A toy car's axle, a plain 4.5 mm acetal rod, needs a dry bearing that also ties the body together across its width. From the car's middle outward on each side, the bearing passes through 5.4 mm holes in two foam pieces that fill the space from 20 to 40 mm, and beyond them a loose ring, 7.5 mm across, must run against its end and not against the foam. The axle turns at about 300 rpm under 0.5 N of weight, plus up to 0.7 N from a drive roller at the rear; a child pushes the piece in by hand, dust gets in, and the yearly need is 40,000.

Loads near 1 N at 300 rpm need no bought bearing. A length of extruded nylon tube runs dry against acetal, and at this size it only has to be cut, chamfered and deburred.

The outside is 6 mm, which the 5.4 mm holes grip with 0.6 mm of squeeze, so the tube stays still while the axle turns. The bore is 4.8 mm. Its 0.3 mm of clearance lets the rod turn freely with some dust in it and with the foam holes slightly out of line.

At 82 mm long it stands 1 mm out of the foam at each end, where the rings run. A 0.3 mm chamfer outside leads it into the foam without tearing the holes.

The part in build123d (millimetres):

```python
"""Bearing tube."""

from build123d import *

BEARING_D, BEARING_BORE = 6, 4.8
BEARING_PROUD, BEARING_TIP = 1, 0.3  # how far each end stands out of the foam, and the chamfer round it
FOAM_T = 10
FRAME_GAP = 40
FRAME_X = FRAME_GAP / 2 + FOAM_T
BEARING_L = 2 * (FRAME_X + FOAM_T + BEARING_PROUD)
d = BEARING_D
bore = BEARING_BORE
length = BEARING_L
tip = BEARING_TIP

with BuildPart() as piece:
    with BuildSketch():
        Circle(d / 2)
        Circle(bore / 2, mode=Mode.SUBTRACT)
    extrude(amount=length / 2, both=True)
    if tip:
        chamfer(piece.edges().filter_by(GeomType.CIRCLE).group_by(SortBy.RADIUS)[-1], tip)

result = piece.part
```
